Work is bolted to this round table top, which turns on a worm-driven spindle and can be clamped at any angle.

Heights are from its underside, radii from its axis.
- Work face: 150 mm across, at most 45 mm up. It takes M8 clamping kits for 10 mm T-slots to DIN 650. Round work is first centred by eye.
- Spindle: a 21.98 mm nose, 30.5 mm high, must end below the face. Its 60 mm flange and a 106 mm wheel cup are screwed on underneath.
- Support: a ring-shaped land from radius 62 to 73 mm. Oil is wanted at radius 67 mm, and at 22.5 mm for the spindle.
- Clamps: two toes, 4 mm thick, reach in to radius 71 mm. Each pulls down with 2.3 kN at a height of 9 mm.
- Pointer: at the rim's lower edge, for single degrees.
- Loads: 40 kg of work, 500 N anywhere, 30 N m.
- Chips, coolant, oil once a shift.
- 1,000 a year.

The face, the underside and the rim all do work here, so the part is turned from grey iron bar, slotted on a mill and ground on both faces.

It is 31 mm thick, which puts the face 0.5 mm above the spindle's nose. Three T-slots at 120 degrees are 17 mm deep, with a 10 mm throat and a head 17 mm wide. They open at the rim so that nuts slide in.

The clamps pull on the lower lip of a rim groove, 6 mm high and 5 mm deep. The lip's top is at 9 mm and the slot floors are at 14 mm. The slots therefore never cut the lip, and the clamps hold at any angle.

The rim carries 360 ticks, 1.31 mm apart, rising from the lower edge beside the pointer. Four shallow rings in the face help to centre round work.

Oil enters by two 6 mm seats for ball oilers. One leads straight down at radius 22.5 mm. The other leads in from the rim and down at 67 mm. Both lie midway between slots.

CAD program (FreeCAD, mm):

```python
"""Platter."""

import FreeCAD as App
import Part
from FreeCAD import Vector
from math import cos, radians, sin, tan

BREAK = 0.5
FINE_BREAK = 0.3
OIL_RING_R = 67
OILER_D = 6
OILER_SEAT = 8
OILWAY_D = 3
PLATTER_D, PLATTER_H, EDGE = 150, 31, 0.8
RIM_GROOVE_Z, RIM_GROOVE_W, RIM_GROOVE_R = 9, 6, 70
RING_RS, RING_DEPTH = (22, 35.5, 49, 62.5), 0.4
SLOTS, SLOT_W, SLOT_HEAD_W, SLOT_HEAD_H, SLOT_DEPTH, SLOT_END = 3, 10, 17, 8, 17, 27  # T-slot 10, DIN 650
FACE_OILER_R, RIM_OILER_ANGLE, RIM_OILER_Z = 22.5, 300, 23.5
TICK_W, TICK_ANGLE = 0.2, 60  # scribed vee lines; each scale lists them by length
PLATTER_TICKS = {3: [a for a in range(360) if a % 5], 4.5: range(0, 360, 5)}
NOSE_D = 22
SPINDLE_SCREWS = (23.5, 3, 90)
WHEEL_SCREWS = (37, 6, 30)
ORIGIN, UP, UNDER = Vector(0, 0, 0), Vector(0, 0, 1), Vector(0, 0, -1)
TAP_DRILL = {2: 1.6, 3: 2.5, 4: 3.3, 5: 4.2, 6: 5, 8: 6.8, 10: 8.5}


def polar(radius, angle, z=0):
    return Vector(radius * cos(radians(angle)), radius * sin(radians(angle)), z)


def radial(radius, angle, z):
    """A place on a round face, its axis pointing outward."""
    return polar(radius, angle, z), polar(1, angle)


def polygon(points):
    """A flat face with the given corners."""
    return Part.Face(Part.makePolygon(points + points[:1]))


def turned(points):
    """Revolves an outline of (radius, z) about Z."""
    return polygon([Vector(x, 0, z) for x, z in points]).revolve(ORIGIN, UP, 360)


def drilled(body, places, d, depth, point=True):
    """Blind holes against the outward axis of each place."""
    for position, out in places:
        inward = out * -1
        drill = Part.makeCylinder(d / 2, depth + 1, position + out, inward)
        if point:
            tip = Part.makeCone(d / 2, 0, d / 2 / tan(radians(59)), position + inward * depth, inward)
            drill = drill.fuse(tip)
        body = body.cut(drill)
    return body


def tapped(body, places, d, depth):
    """Blind threads; the tap drill goes half a diameter deeper."""
    body = drilled(body, places, TAP_DRILL[d], depth + d / 2)
    return drilled(body, places, d, depth, point=False)


def engraved(body, ticks, radius, z, way):
    """Scale ticks that start at the edge of a rim and run up (1) or down (-1) it."""
    depth = TICK_W / 2 / tan(radians(TICK_ANGLE / 2))
    vees = []
    for length, angles in ticks.items():
        vee = polygon([
            Vector(radius - depth, 0, z),
            Vector(radius + depth, -TICK_W, z),
            Vector(radius + depth, TICK_W, z),
        ]).extrude(Vector(0, 0, way * length))
        vees += [vee.rotated(ORIGIN, UP, a) for a in angles]
    return body.cut(Part.makeCompound(vees))


def slot_mouth(width):
    """How far out the flanks of a T-slot run before their broken edges."""
    return ((PLATTER_D / 2) ** 2 - (width / 2) ** 2) ** 0.5 - FINE_BREAK


def slot(width, z, height):
    """A round-ended slot along X that flares at the rim."""
    half, mouth = width / 2, slot_mouth(width)
    points = [
        Vector(SLOT_END, -half, z),
        Vector(mouth, -half, z),
        Vector(mouth + half, -width, z),
        Vector(mouth + half, width, z),
        Vector(mouth, half, z),
        Vector(SLOT_END, half, z),
    ]
    end = Part.Arc(points[-1], Vector(SLOT_END - half, 0, z), points[0]).toShape()
    outline = Part.Wire(Part.makePolygon(points).Edges + [end])
    return Part.Face(outline).extrude(Vector(0, 0, height))


def slot_edge():
    """The bevel along the top edges of a slot."""
    half, low = SLOT_W / 2, PLATTER_H - EDGE
    flanks = polygon([
        Vector(SLOT_END, -half, low),
        Vector(SLOT_END, half, low),
        Vector(SLOT_END, half + EDGE, PLATTER_H),
        Vector(SLOT_END, -half - EDGE, PLATTER_H),
    ]).extrude(Vector(PLATTER_D / 2, 0, 0))
    end = Part.makeCone(half, half + EDGE, EDGE, Vector(SLOT_END, 0, low), UP, 180)
    return flanks.fuse(end.rotated(Vector(SLOT_END, 0, 0), UP, 90))


FACE_OILER = (Vector(-FACE_OILER_R, 0, PLATTER_H), UP)
RIM_OILER = radial(PLATTER_D / 2, RIM_OILER_ANGLE, RIM_OILER_Z)

r = PLATTER_D / 2
groove_top = RIM_GROOVE_Z + RIM_GROOVE_W
platter = turned([
    (NOSE_D / 2, BREAK),
    (NOSE_D / 2 + BREAK, 0),
    (r - FINE_BREAK, 0),
    (r, FINE_BREAK),
    (r, RIM_GROOVE_Z - FINE_BREAK),
    (r - FINE_BREAK, RIM_GROOVE_Z),
    (RIM_GROOVE_R, RIM_GROOVE_Z),
    (RIM_GROOVE_R, groove_top),
    (r - FINE_BREAK, groove_top),
    (r, groove_top + FINE_BREAK),
    (r, PLATTER_H - EDGE),
    (r - EDGE, PLATTER_H),
    (NOSE_D / 2 + FINE_BREAK, PLATTER_H),
    (NOSE_D / 2, PLATTER_H - FINE_BREAK),
])
for ring in RING_RS:  # centring rings
    platter = platter.cut(turned([(ring, PLATTER_H - RING_DEPTH), (ring + RING_DEPTH, PLATTER_H), (ring - RING_DEPTH, PLATTER_H)]))

floor = PLATTER_H - SLOT_DEPTH
head = slot(SLOT_HEAD_W, floor, SLOT_HEAD_H)
neck = slot(SLOT_W, floor + SLOT_HEAD_H, SLOT_DEPTH - SLOT_HEAD_H)
for cutter in (head, neck, slot_edge()):
    for i in range(SLOTS):
        platter = platter.cut(cutter.rotated(ORIGIN, UP, i * 360 / SLOTS))

screws = [
    (polar(radius, start + i * 360 / count), UNDER)
    for radius, count, start in (SPINDLE_SCREWS, WHEEL_SCREWS)
    for i in range(count)
]
platter = tapped(platter, screws, 5, 10)
platter = drilled(platter, [FACE_OILER, RIM_OILER], OILER_D, OILER_SEAT)
platter = drilled(platter, [FACE_OILER], OILWAY_D, PLATTER_H)
platter = drilled(platter, [(polar(OIL_RING_R, RIM_OILER_ANGLE), UNDER)], OILWAY_D, RIM_OILER_Z)
platter = engraved(platter, PLATTER_TICKS, r, 0, 1)

result = platter
Part.show(result)
```
